- Carries the first segment of a little finger round its knuckle in an exoskeleton.
- Datum: knuckle axis, along y; x out of the back, z along the finger.
- Finger: 14 mm wide, back at x 7.5; it must stay free toward the palm.
- Two couplers drive the sleeve through M3 screws at (15, 11.5) and (27, 13.2). The first screw is fixed in the sleeve, the second turns in it.
- Between the couplers is a gap from y -1.7 to 2.7. The one on the +y side passes over the first screw.
- Outer sleeve: hinged at (-0.5, 37). Its lugs are 18.8 mm apart, with 3.4 mm studs, 2 mm across flats, that reach in to y ±7.9. It hooks on when folded 85°.
- Stall: 13 N, 53 mm from the knuckle; the couplers' lines are then 6 mm apart.
- Twenty a year, indoors.

At stall the two couplers must balance 13 × 53 = 690 N mm over 6 mm, roughly 115 N at each pivot. A fin 4 mm thick fills their gap with 0.2 mm a side and sees 115 / (3 × 4) = 10 MPa in its upper hole. Its root flares into the sleeve's back. The lower hole is 3.0 mm and countersunk, because a coupler passes over the screw; the upper one is 3.05 mm. The countersink leaves the lower hole 2.1 mm of straight wall. The coupler pulls on this screw beside the fin, 4.75 mm from the middle of the screw's head, and the middle of the straight wall is 2 mm from there. So the wall takes 115 × 4.75 / 2 = 273 N and sees 273 / (3 × 2.1) = 43 MPa. That is only a little under the 50 MPa or so at which PLA yields: check this screw for play after a stall.

The sleeve is a trough 18.4 mm wide with 1.8 mm walls, open toward the palm, with 0.4 mm beside the finger. Its side walls run down to two ears of 4.6 mm radius. Each has a keyhole turned 85°, and a tie behind the stud's way closes the ear into a ring.

It is filament-printed in PLA with the fin upward, so the layers run along the ears.

The part in CadQuery (millimetres):

```python
"""Little inner sleeve."""

import cadquery as cq

GAP = 0.2  # between printed faces that slide
PIVOT_HOLE, PIVOT_SEAT = 3.05, 3  # where two links meet, one runs on the screw's plain shank, which sits snug in the other
SINK_D = 6.8
PIP, MID, BACK, WIDTH, CORNER = 37, -0.5, 9.8, 18.4, 5.8  # the little finger
SLEEVE_WALL = 1.8
EAR_R = 4.6
STUD_D, STUD_FLATS, KEYHOLE_ANGLE = 3.4, 2, 85  # the sleeves hook together only when folded so far
STUD_L, TIE_START, TIE_PROUD = 1.3, 2.8, (0.2, 0.6)  # behind the stud's way a tie closes each ear into a ring; it follows the finger's round
ARM = cq.Vector(15, 11.5)
TIP = cq.Vector(12, 1.7)
FIN_LOW = ARM
FIN_HIGH = ARM + TIP
LINK_T = 3
WIDE_T = 4
WIDE_Y = WIDE_T - LINK_T / 2
SLIP = 0.4  # play of the outer sleeve's studs in the keyholes

half, edge, corner = WIDTH / 2, MID - 4, min(CORNER + 2, 6.5)
height = PIP + 2 * EAR_R


def channel(x0, x1, half_width, r):
    """Upright block from x0 to x1, rounded along its back."""
    return (
        cq.Workplane("XY")
        .center((x0 + x1) / 2, 0)
        .rect(x1 - x0, 2 * half_width)
        .extrude(height)
        .edges("|Z and >X")
        .fillet(r)
    )


shell = channel(-20, BACK, half, corner).cut(
    channel(-25, BACK - SLEEVE_WALL, half - SLEEVE_WALL, corner - SLEEVE_WALL)
)

profile = (
    cq.Workplane("XZ")
    .polyline([
        (BACK + 1, 4), (BACK - 1, 4), (edge, 22), (edge, PIP),
        (MID + 3, PIP), (MID + 6.5, PIP - 3.5), (BACK + 1, PIP - 3.5),
    ])
    .close()
    .extrude(half + 1, both=True)
)

# ties across the keyholes' mouths, running out past the ears' rims
inside, floor = half - SLEEVE_WALL, half - STUD_L - GAP / 2
tie_end = TIE_START - 2 * EAR_R
ties = (
    cq.Workplane("XY", origin=(MID, 0, PIP))
    .polyline([
        (-TIE_START, inside - TIE_PROUD[0]), (-TIE_START, floor),
        (tie_end, floor), (tie_end, inside - 2 * TIE_PROUD[1] + TIE_PROUD[0]),
    ])
    .close()
    .extrude(EAR_R + 1, both=True)
    .mirror("XZ", union=True)
)

# the ears' rims trim the ties too
ears = shell.union(ties).intersect(
    cq.Workplane("XZ", origin=(MID, 0, PIP)).circle(EAR_R).extrude(half + 1, both=True)
)

# keyhole for the outer sleeve's stud, stopping short of the ties
keyhole = (
    cq.Workplane("XZ", origin=(MID, 0, PIP))
    .transformed(rotate=(0, 0, KEYHOLE_ANGLE))
    .circle((STUD_D + SLIP) / 2)
    .extrude(half + 2, both=True)
    .moveTo(0, EAR_R)
    .rect(STUD_FLATS + SLIP, 2 * EAR_R)
    .extrude(half + 2, both=True)
    .cut(
        cq.Workplane("XY", origin=(MID - TIE_START - 10, 0, PIP))
        .box(10, 2 * floor, 4 * EAR_R, centered=(False, True, True))
    )
)

sleeve = shell.intersect(profile).union(ears).cut(keyhole)

fin = (
    cq.Workplane("XZ", origin=(0, WIDE_Y, 0))
    .polyline([
        (BACK - 1, 5), (BACK, 5), (FIN_HIGH.x + 1, FIN_HIGH.y - 3.5), (FIN_HIGH.x, FIN_HIGH.y + 3.65),
        (16, 16.8), (BACK, 22), (BACK, 24), (BACK - 1, 24),
    ])
    .close()
    .extrude(WIDE_T)
    .edges(cq.selectors.NearestToPointSelector((16, WIDE_Y - WIDE_T / 2, 16.8)))
    .fillet(7)
    .union(
        cq.Workplane("XZ", origin=(0, WIDE_Y, 0))
        .moveTo(FIN_HIGH.x, FIN_HIGH.y)
        .circle(7.4 / 2)
        .extrude(WIDE_T)
    )
    .copyWorkplane(cq.Workplane("ZX", origin=(0, WIDE_Y, 0)))
    .pushPoints([(FIN_HIGH.y, FIN_HIGH.x)])
    .hole(PIVOT_HOLE)
    .pushPoints([(FIN_LOW.y, FIN_LOW.x)])
    .cskHole(PIVOT_SEAT, SINK_D, 90)
)

# flared root of the fin
fin_y = WIDE_Y - WIDE_T / 2
root = (
    cq.Workplane("YZ", origin=(BACK - 0.3, 0, 0))
    .moveTo(fin_y, (19 + 24.4) / 2)
    .rect(WIDE_T + 2 * 1, 24.4 - 19)
    .workplane(offset=1.5)
    .moveTo(fin_y, (19 + 20.6) / 2)
    .rect(WIDE_T - 2 * 0.1, 20.6 - 19)
    .loft()
)

result = sleeve.union(fin).union(root)
```
